An air temperature and humidity sensor has to stand above the warm roof of our robot's sensor box. Design what holds it up.

The sensor weighs 60 g, is 35 mm high, and has an M10 x 1 thread, 9 mm deep, in its underside. Its 4 mm lead leaves through the middle of that thread and must reach the inside of the box without lying in the open. The plug is fitted afterwards.

The box's roof is 7 mm of plastic with a 10.4 mm hole; a 5 mm high M10 x 1 nut can be put on from inside. Work lamps nearby reach 104 mm above the roof and get hot, so keep the sensor at least 150 mm up.

Canes may drag on the sensor with 20 N. Sun and rain all season. One per robot, three a year.

The lead wants a hollow post and both ends want an M10 x 1 stud, so this is one turned piece: a thick-walled tube in 6061-T6, powder coated with both studs masked, as the film would jam their fine threads.

The body stands 202 mm above the roof, which puts the sensor nearly 100 mm over the lamps. It is 14 mm in diameter, so the step down to each stud gives a shoulder that seats on the roof and under the sensor. The bare shoulders don't keep rain out, so both are fitted with a ring of sealant: the lower one shuts the roof's hole, the upper one the bore. A 6 mm bore runs right through for the 4 mm lead.

The lower stud is 13 mm long: 7 for the roof, 5 for the nut and 1 over. The upper one is 8 mm, so the sensor closes on the shoulder before the stud bottoms.

A 2 mm relief of 8.4 mm diameter at each shoulder lets the threads run out. The lower one is the weakest section. A 20 N drag at the sensor's middle, 220 mm up, gives 4.4 N m and about 102 MPa there, well under the alloy's 276 MPa yield.

The part in FreeCAD (millimetres):

```python
"""Air stalk."""

import FreeCAD as App
import Part
from FreeCAD import Vector

LEAD_IN = 0.5


def half_section(points):
    """The face of a round piece: its (radius, z) corners, to be revolved about z."""
    corners = [Vector(r, 0, z) for r, z in points]
    return Part.Face(Part.makePolygon(corners + corners[:1]))


def led_in(radius, z, way):
    """The two corners of a lead-in chamfer at the end z of a round face; way is 1 at the upper end, -1 at the lower."""
    corner = [(radius, z - way * LEAD_IN), (radius - LEAD_IN, z)]
    return corner[::way]


STUD_D = 10
STUD_BORE = 6
STUD_L = 13
STALKS = {"air": ((-143, -25), 202), "camera": ((-105, -40), 138)}  # place, height
STALK_D, STALK_STUD, STALK_RELIEF = 14, 8, (8.4, 2)


def stalk_outside(height):
    r, neck, relief = STUD_D / 2, STALK_RELIEF[0] / 2, STALK_RELIEF[1]
    return [*led_in(r, -STUD_L, -1), (r, -relief), (neck, -relief), (neck, 0), (STALK_D / 2, 0), (STALK_D / 2, height), (neck, height), (neck, height + relief), (r, height + relief), *led_in(r, height + STALK_STUD, 1)]


height = STALKS["air"][1]

tube = half_section([(STUD_BORE / 2, -STUD_L), *stalk_outside(height), (STUD_BORE / 2, height + STALK_STUD)]).revolve(Vector(0, 0, 0), Vector(0, 0, 1), 360)

result = tube
Part.show(result)
```
